- Keeps a crusher's rotor in place endways, at each end of each of two shafts.
- Datum: the rotor's end face, square to the shaft axis. It is acetal, with a hexagonal hole 16.1 mm across the corners.
- The bearing block's face, also acetal, is 11 mm from the datum when the rotor is centred. About 0.5 mm of that must stay free as end play.
- The shaft between them is round, 11.8 mm.
- A frame beam passes 13 mm below the shaft axis.
- The hopper's sheet walls straddle this place with slots 28 mm wide or more and must lift off freely.
- Load: up to 1.8 kN endways if a jam wedges the rotor sideways; slow turning by hand.
- Juice and rinsing water, no grease.
- 8,000 a year.

This is a plain thrust ring between two acetal faces. Stainless 304 stands the juice and slides on acetal without grease.

The bore is 12 mm, an easy fit on the 11.8 mm shaft, so the ring needs no fixing. It is 10.5 mm long and leaves 0.5 mm of play.

The outside diameter is the real choice. It must cover the hexagonal hole generously, yet clear the beam 13 mm below the axis. At 24 mm it passes 1 mm above the beam and leaves at least 2 mm on each side in the hopper's slots. The contact on the rotor is then 452 - 168 = 284 mm², so 1.8 kN presses with about 6 MPa, which acetal bears.

The rings are turned and parted off from thick-walled tube with faced ends, because their length sets the end play. They are tumbled to take off burrs that would score the plastic, then blackened.

CAD program (FreeCAD, mm):

```python
"""Collar."""

import FreeCAD as App
import Part
from FreeCAD import Vector

TUBE = 25
BAR_Y = 90
BORE = 12
BLOCK_W = 20
BLOCK_Y = BAR_Y + (TUBE - BLOCK_W) / 2
END_PLAY = 1
ROLLER_L = 110
GEAR_W = 25
HUB_L = 8
ROTOR_L, COLLAR_D = ROLLER_L + HUB_L + GEAR_W, 24
COLLAR_L = BLOCK_Y - (BLOCK_W + ROTOR_L + END_PLAY) / 2
outside = COLLAR_D
bore = BORE
length = COLLAR_L

result = Part.makeCylinder(outside / 2, length).cut(
    Part.makeCylinder(bore / 2, length + 2, Vector(0, 0, -1))
)
Part.show(result)
```
